A small guide rail is screwed down onto an aluminium bed. This part lies in a slot beneath the rail and gives its screws their threads.

- Rail: 250 mm long, ten M3 screws on the centre line, the first 12.5 mm from the rail's end, then every 25 mm.
- Slot: 4 mm opening at the top; below it a room 6.8 wide and 5.6 high with 0.4 mm corner radii, 300 mm long and open at one end during assembly.
- The screw tips reach 5 mm below the room's ceiling.
- Worst pull: an offset payload of 98 N at 40 mm tips the rail about its edge, 6 mm from the screws, so one screw may see 650 N.
- All threads must be findable from above, with the slot out of reach.
- Dry workshop air. We need 1,200 a year.

Ten loose nuts would each have to be found through a screw hole. One strip brings all ten threads into line as soon as the first screw has caught, so I make it as long as the rail, 250 mm.

Bright mild steel flat bar, 6 x 4 mm, needs no machining on its faces: it is sawn, drilled and tapped in a jig, then zinc plated. The 6 mm width leaves 0.4 mm a side in the slot, and bears 0.6 mm under each lip, beside its rounded corner.

The M3 threads run right through the 4 mm, which is eight pitches of steel for a pull of 650 N. The screws come out 1 mm below, and 0.6 mm of room remains under their tips. Each hole is chamfered on top, where the screw enters.

The model, in build123d:

```python
"""Nut strip."""

from build123d import *

MOUTH = 0.3                             # chamfer of small holes
RAIL_L = 250
RAIL_PITCH, RAIL_HOLES = 25, 10
RAIL_HOLE_X = [(RAIL_L - (RAIL_HOLES - 1) * RAIL_PITCH) / 2 + k * RAIL_PITCH for k in range(RAIL_HOLES)]
STRIP_W, STRIP_T = 6, 4                 # bright flat bar


def chamfered_hole(d, depth, size=MOUTH):
    Hole(d / 2, depth)
    Cone(d / 2, d / 2 + size, size, align=(Align.CENTER, Align.CENTER, Align.MAX), mode=Mode.SUBTRACT)


with BuildPart() as strip:
    Box(RAIL_L, STRIP_W, STRIP_T, align=(Align.MIN, Align.CENTER, Align.MIN))
    with Locations(*[(x, 0, STRIP_T) for x in RAIL_HOLE_X]):
        chamfered_hole(3, STRIP_T)

result = strip.part
```
